Design the foot of a machine frame's leg. The leg is a steel tube, 150 x 200 mm outside, standing centred on the foot. Taking the leg's centre as datum, two M16 floor anchors come up 100 mm to either side, along the leg's 150 mm direction. Below lies a floor plate of 270 x 320 mm, with its long side along the leg's 200 mm side; stay within it.

The foot must let us level the leg by about 10 mm from above and then lock it. It carries up to 9 kN downward. Wash water that gets into the leg must run out. We need 96 a year.

Levelling calls for screws that push on the floor plate, so this foot is a tapped plate. It is laser-cut from 19 mm S235, which welds straight to the leg, then drilled and tapped in a jig and painted.

Four M20 jack screws stand at ±100 and ±125, outside the tube, where a spanner and a lock nut have room. The thread sets the thickness: 19 mm gives an M20 nearly one diameter of engagement. Strength asks for less. With 4.5 kN on the two jacks of one side, 25 mm from the leg's face, the weight's bending stress is 4500 x 25 / 18,100 = 6 MPa. The anchors bend the plate far more. An M16 tightened to 80 Nm pulls down with about 80 / (0.2 x 0.016) = 25,000 N, also 25 mm from the leg's face. Spread at 45 degrees from its 24 mm nut, that bends 74 mm of plate: 25,000 x 25 / 4480 = 140 MPa, where S235 of this thickness yields at 225 MPa.

The anchors pass through 17.5 mm holes, which leave room to shift the leg. A third such hole in the middle drains the tube and vents it during welding. The outline is 250 x 300, inside the floor plate.

The part in CadQuery (millimetres):

```python
"""Foot plate."""

import cadquery as cq


def grid(first, second):
    return [(a, b) for a in first for b in second]


def pair(half, middle=0):
    return (middle - half, middle + half)


T19 = 19.05
CLEAR = {3: 3.4, 4: 4.5, 5: 5.5, 6: 6.6, 8: 9, 10: 11, 12: 13.5, 16: 17.5}
FOOT = (250, 300)
JACKS, HOLD_DOWNS = grid(pair(100), pair(125)), grid(pair(100), [0])

result = (
    cq.Workplane("XY")
    .rect(*FOOT)
    .extrude(T19)
    .edges("|Z")
    .fillet(10)
    .faces(">Z")
    .workplane(origin=(0, 0, T19))
    .pushPoints(JACKS)
    .hole(20)
    .faces(">Z")
    .workplane(origin=(0, 0, T19))
    .pushPoints(HOLD_DOWNS + [(0, 0)])  # the middle hole vents and drains the leg
    .hole(CLEAR[16])
)
```
